- Top of an outrunner's rotor: joins shaft, magnet ring and propeller.
- Datum: axis at the top face, z up.
- Shaft: 12.03 mm seat, z −2.5 to −11, under a relief 11.4 mm across that runs up to z −1.6. Its collar, 14.6 × 1.5 mm, lies on the cap and must stay below z 0.
- Steel ring: 85 mm bore, 87.4 mm outside, top edge at z −5.5.
- 42 magnets, 5 mm wide and 1.6 mm thick, evenly spaced inside the ring, tops at z −9.
- Propeller: four M3 screws on a 20 mm circle reach down to z −5.5.
- Below: a spring washer at z −11 on a bearing ring of 15.8 mm; coils up to z −8 between radius 31 and 39, on a stator 81 mm across that reaches up to z −10.
- Loads at 3,650 rpm: 90 N upward, 3.7 N m, 14 N m of tilt.
- The coils need moving air, and balancing needs room for putty.
- 800 a year.

All the lift and tilt pass through the middle of this part, so it is 7075-T6, turned for true seats and milled underneath.

- **Shaft:** a 12 mm bore gives 0.03 mm of press. The collar lies in a recess 1.6 mm deep, and lift pushes the cap up against it. A 16 mm nose reaches down to the spring washer.
- **Propeller:** the middle is 5.8 mm thick over 26 mm, which gives the screws 5.5 mm of thread.
- **Disc:** a 1.5 mm skin on six ribs, 1.6 mm wide and 4.3 mm deep. The ribs clear the coils by about 2 mm and stir the air over them. The bays between them take putty.
- **Ring:** an 85.1 mm spigot, 3.5 mm long, presses into it.
- **Magnets:** below the spigot the edge ends in a comb, 2 mm deep, with 42 slots of 5.1 mm. It spaces the magnets while their glue sets, so no jig is needed.
- **Rim:** 87.8 mm across, with two shallow grooves.

The model, in CadQuery:

```python
"""Bell cap."""

import math
import cadquery as cq

CORNER = 3.2  # milled inside corners
LEAD_IN = 0.3
RING_PRESS = 0.1
BEARING_BORE = 12
BELL_D = 87.8
CAP_H = 5.5
CAP_CHAMFER = 0.7
CAP_GROOVES, CAP_GROOVE_W, CAP_GROOVE_DEPTH = (1.4, 3.3), 0.7, 0.5
CAP_DEPTH, CAP_SKIN, CAP_RIB_DEPTH, CAP_RIB_W, CAP_RIBS, CAP_HUB_D, NOSE_D = 11, 1.5, 5.8, 1.6, 6, 26, 16
MAGNET_DEPTH, MAGNET_PLAY = 9, 0.1  # below this the cap ends in a comb, whose fingers space the magnets
RING_BORE = 85
SPIGOT_BORE = 82.4
POLES = 42
MAGNET_W = 5
MAGNET_T = 1.6
COLLAR_SEAT_D = 15
COLLAR_DEPTH = 1.6
PROP_CIRCLE = 20
PROP_SCREWS = [(PROP_CIRCLE / 2 * math.cos(math.radians(a)), PROP_CIRCLE / 2 * math.sin(math.radians(a))) for a in (45, 135, 225, 315)]


def sector_plan(inner, outer, count, rib):
    """The windows between radial ribs, the first rib along x."""
    return (
        cq.Sketch()
        .circle(outer)
        .circle(inner, mode="s")
        .parray(outer / 2, 0, 360, count)
        .rect(outer + 2, rib, mode="s")
        .reset()
        .vertices()
        .fillet(CORNER)
        .reset()
    )


r, bore, spigot, c = BELL_D / 2, BEARING_BORE / 2, (RING_BORE + RING_PRESS) / 2, LEAD_IN
cap = (
    cq.Workplane("XZ")
    .polyline([
        (bore, -COLLAR_DEPTH - c), (bore + c, -COLLAR_DEPTH), (COLLAR_SEAT_D / 2, -COLLAR_DEPTH), (COLLAR_SEAT_D / 2, 0),
        (r - CAP_CHAMFER, 0), (r, -CAP_CHAMFER), (r, c - CAP_H), (r - c, -CAP_H),
        (spigot, -CAP_H), (spigot, c - MAGNET_DEPTH), (spigot - c, -MAGNET_DEPTH), (spigot - c, -CAP_DEPTH), (bore, -CAP_DEPTH),
    ])
    .close()
    .revolve(360, (0, 0, 0), (0, 1, 0))
)
for depth in CAP_GROOVES:
    cap = cap.cut(
        cq.Workplane("XY", origin=(0, 0, -depth))
        .circle(r + 1)
        .circle(r - CAP_GROOVE_DEPTH)
        .extrude(-CAP_GROOVE_W)
    )

# hollow underside, whose ribs fan the coils
cap = cap.cut(
    cq.Workplane("XY", origin=(0, 0, -CAP_RIB_DEPTH))
    .circle(SPIGOT_BORE / 2)
    .circle(NOSE_D / 2)
    .extrude(-CAP_DEPTH)
)
cap = cap.cut(
    cq.Workplane("XY", origin=(0, 0, -CAP_SKIN))
    .placeSketch(sector_plan(CAP_HUB_D / 2, SPIGOT_BORE / 2, CAP_RIBS, CAP_RIB_W))
    .extrude(CAP_SKIN - CAP_RIB_DEPTH)
)

# comb: a slot for each magnet
cap = cap.cut(
    cq.Workplane("XY", origin=(0, 0, -MAGNET_DEPTH))
    .polarArray(SPIGOT_BORE / 2, 0, 360, POLES)
    .rect(2 * MAGNET_T, MAGNET_W + MAGNET_PLAY)
    .extrude(MAGNET_DEPTH - CAP_DEPTH)
)
cap = cap.cut(cq.Workplane("XY").pushPoints(PROP_SCREWS).circle(3 / 2).extrude(-CAP_DEPTH))  # M3

result = cap
```
